Under a spraying drone's body, a 2.8 kg battery pack, 104 mm wide and 220 mm long, needs a platform it can be slid onto from the front and strapped down without tools. The platform stands on four 11 mm spacers with M4 screws at (±80, ±76) mm from its datum, the screws' middle; they are set in a moulded plastic tank whose shrinkage varies by up to 1.5%. The pack lies from y = -79 to 141, with 20 mm wide straps round pack and platform at y = -28 and 64, and two 15 mm rubber buffers on M4 studs stop its rear face. Tank brackets begin at x = ±105, and the filler cap at y = 199. Manoeuvres double the pack's weight. Annual need: 300.

The pack presses with 55 N at twice its weight. Its middle lies 31 mm behind the screws' middle, so the rear pair carries 70% of that. Between screws 160 mm apart, a 2 mm phenolic laminate plate then sees about 18 MPa, so that is thick enough. It is routed from sheet, with no tool to pay for.

The main area is 180 by 176 mm and reaches past all four screws. A narrower tail, 120 mm wide, runs back to y = 158 and carries the buffers at (±35, 148.5), well short of the filler cap.

The screw holes are slots, 8 by 5 mm, that point to the middle of the four. An M4 screw can move 2 mm either way along them. At 110 mm from the middle that takes up 1.8% of shrinkage, while the plate stays centred.

Strap slots, 26 by 4 mm, lie right beside the pack at x = ±52.75, so the straps pull straight down. The spacers leave room for them underneath. Rows of 7 mm square holes run along both sides.

The part in CadQuery (millimetres):

```python
"""Battery tray. The datum, the screws' middle, is at y = -42 here."""

import math
import cadquery as cq

CLEAR_M4 = 4.5
PLATE_T = 2
TRAY_SCREWS = [(s * 80, y) for y in (-118, 34) for s in (-1, 1)]
TRAY_X, TRAY_FRONT, TRAY_BACK, TAIL_X = 90, -130, 46, 60
TAIL_BACK = 116  # the tail carries the stops behind the pack
TRAY_SLOT_L = 8
TRAY_SLOT_W = 5
GRID, GRID_XS, GRID_YS = 7, (-77, -65, 65, 77), range(-102, 19, 15)
BATTERY_W = 104
BATTERY_L = 220
BATTERY_Y = -11
STOP_D = 15
STOPS = [(s * 35, BATTERY_Y + (BATTERY_L + STOP_D) / 2) for s in (-1, 1)]
STRAP_YS, STRAP_W, STRAP_T = (-70, 22), 20, 1.5


def tray_blank():
    return (
        cq.Workplane("XY")
        .moveTo(0, (TRAY_FRONT + TRAY_BACK) / 2)
        .rect(2 * TRAY_X, TRAY_BACK - TRAY_FRONT)
        .extrude(PLATE_T)
    )


def tray_slots():
    middle = (TRAY_SCREWS[0][1] + TRAY_SCREWS[-1][1]) / 2
    return [(x, y, math.degrees(math.atan2(y - middle, x))) for x, y in TRAY_SCREWS]


GRID_HOLES = [(x, y) for x in GRID_XS for y in GRID_YS]
STRAP_SLOTS = [(s * (BATTERY_W + STRAP_T) / 2, y) for s in (-1, 1) for y in STRAP_YS]

tail = cq.Workplane("XY").moveTo(0, TAIL_BACK / 2).rect(2 * TAIL_X, TAIL_BACK).extrude(PLATE_T)
grid = (
    cq.Workplane("XY")
    .pushPoints(GRID_HOLES)
    .rect(GRID, GRID)
    .extrude(PLATE_T)
    .edges("|Z")
    .fillet(1.6)
)

part = (
    tray_blank()
    .union(tail)
    .edges("|Z")
    .fillet(6)
    .cut(grid)
    .pushPoints(STRAP_SLOTS)
    .slot2D(STRAP_W + 6, 4, 90)
    .cutThruAll()
    .pushPoints(STOPS)
    .circle(CLEAR_M4 / 2)
    .cutThruAll()
)
for x, y, angle in tray_slots():
    part = part.pushPoints([(x, y)]).slot2D(TRAY_SLOT_L, TRAY_SLOT_W, angle).cutThruAll()

result = part
```
